We need the piece that joins a motor's magnet rotor to a ball screw's shaft. Measure everything from the shaft's 49 mm shoulder, toward the tail.

- Shaft: 45 mm diameter from 0 to 122 mm, then an M40 × 1.5 thread to 140 mm.
- Key: 14 × 9 × 100 mm with round ends, its middle at 62 mm, standing 3.5 mm proud.
- Lock nut: 58 mm across and 11 mm wide, put on from the tail.
- Rotor: a plain ring, 130 mm bore, 158 mm outside, lying from 5 to 241 mm.
- The stator leaves 1 mm of air all round the rotor. Toward the tail, the next housing face is at 273 mm.

Peak torque is 633 N m, in both directions. The motor is closed and dry inside. We build 60 a year.

The hub must carry 633 N m and keep a 1 mm air gap even, so I turn it from C45 bar, 246 mm long.

The rotor is bonded on a 129.9 mm seat, against a 140 mm rim that sets its place. The bond sees 633,000 / 65 / (π × 130 × 236) = 0.1 MPa.

Only the 124 mm next to the shoulder fits the shaft, with a 45.02 mm bore. That is 2 mm longer than the shaft's seat, so the nut clamps the hub and doesn't run out of thread. The rest is hollowed to 90 mm, which lets the nut and its spanner in from the tail.

The keyway runs right through the seat, so it can be broached. The key's side carries 633 / 0.0225 = 28 kN on 3.5 × 86 mm, or 93 MPa.

The part in OpenSCAD (millimetres):

```openscad
// Rotor hub. Z = 0 is its tail end, and Z runs toward the shaft's shoulder, which lies at z = 246.

$fn = 180;
eps = 0.01;

LEAD_IN = 1;
STACK_L = 236;
HUB_D = 130;
HUB_BORE = 45;
HUB_RIM = 5;
HUB_SEAT_L = 124;
HUB_HOLLOW = 90;
HUB_KEY = [14, 9, 100];  // DIN 6885 key
HUB_L = STACK_L + 2 * HUB_RIM;

HUB_KEYWAY = HUB_BORE / 2 + 3.8;

module rotor_hub() {
    hollow_r = HUB_HOLLOW / 2;
    rim_r = (HUB_D + 10) / 2;
    body_r = (HUB_D - 0.1) / 2;
    bore_r = (HUB_BORE + 0.02) / 2;

    rotate_extrude()
        polygon([
            [hollow_r, LEAD_IN],
            [hollow_r + LEAD_IN, 0],
            [rim_r - LEAD_IN, 0],
            [rim_r, LEAD_IN],
            [rim_r, HUB_RIM],
            [body_r, HUB_RIM],
            [body_r, HUB_L - LEAD_IN],
            [body_r - LEAD_IN, HUB_L],
            [bore_r + LEAD_IN, HUB_L],
            [bore_r, HUB_L - LEAD_IN],
            [bore_r, HUB_L - HUB_SEAT_L],
            [hollow_r, HUB_L - HUB_SEAT_L]
        ]);
}

difference() {
    rotor_hub();
    translate([0, -HUB_KEY[0] / 2, -eps])
        cube([HUB_KEYWAY, HUB_KEY[0], HUB_L + 2 * eps]);
}
```
